A 24 V starter motor has four field poles inside a steel yoke. This part carries the flux from the yoke to the armature and holds the field coil.

- Yoke: 90 mm bore, with a countersunk hole at each pole for an M10 screw that reaches 10.8 mm inward from the bore.
- Armature: 62 mm diameter, 56 mm long, centred on the pole. Air gap 0.4 to 0.8 mm, even over the face.
- Field coil: lies against the yoke bore, 10.4 mm deep radially. Its opening is 46.4 mm along the axis and 22.4 mm across, with 5.2 mm corners; outside it measures 70 x 42 mm. It must not move toward the armature.
- Neighbouring poles stand at 90 degrees.
- Up to 120 °C around the motor, more inside.
- 200,000 a year.

The part needs soft iron, a curved face and a neck that fills the coil. At 200,000 a year I press it from plain iron powder, toward its face, and leave it soft for the flux. Only the M10 hole is drilled and tapped afterwards.

The neck is 46 x 22 mm, 0.2 mm clear of the coil all round, and its top is curved to the yoke's 45 mm radius. The face has a radius of 31.6 mm, which gives an air gap of 0.6 mm.

The face spreads to 56 x 34 mm, the full length of the armature. Its 3 mm thick horns overhang the neck by 6 mm at the sides and 5 mm at the ends, and so clamp the coil to the yoke. A flat land 2 mm wide along each side tip gives the punch a blunt edge, where the curved back would end in a sharp one. It cuts into the back, and at its inner edge the horn is only 1.9 mm thick.

The thread runs through the middle, so the screw has nearly 11 mm of iron to hold.

CAD program (CadQuery, mm):

```python
"""Pole shoe."""

import cadquery as cq

YOKE_BORE_R = 45
POLE_W, POLE_L, HORN_W, HORN_R, HORN_TIP, AIR_GAP = 22, 46, 34, 34.6, 30, 0.6
COIL_L = 70
ARMATURE_R = 31
STACK_L = 56


def between(inner, outer, length, width, corner):
    """What lies over a rounded rectangle between two radii about x."""
    shell = cq.Workplane("YZ").circle(outer).circle(inner).extrude(COIL_L, both=True)
    plan = cq.Workplane("XY").rect(length, width).extrude(2 * outer).edges("|Z").fillet(corner)
    return plan.intersect(shell)


def pole_blank():
    horns = between(ARMATURE_R + AIR_GAP, HORN_R, STACK_L, HORN_W, 2)
    neck = between(ARMATURE_R + AIR_GAP, YOKE_BORE_R, POLE_L, POLE_W, 5)
    # flat lands at the tips, for the punch
    land = (
        cq.Workplane("YZ")
        .polyline([(HORN_W / 2 - 2, HORN_TIP), (HORN_W, HORN_TIP), (HORN_W / 2 - 6, HORN_TIP + 4)])
        .close()
        .extrude(STACK_L, both=True)
    )
    return horns.cut(land).cut(land.mirror("XZ")).union(neck)


bolt_hole = cq.Workplane("XY").circle(5).extrude(2 * YOKE_BORE_R)  # M10

result = pole_blank().cut(bolt_hole)
```
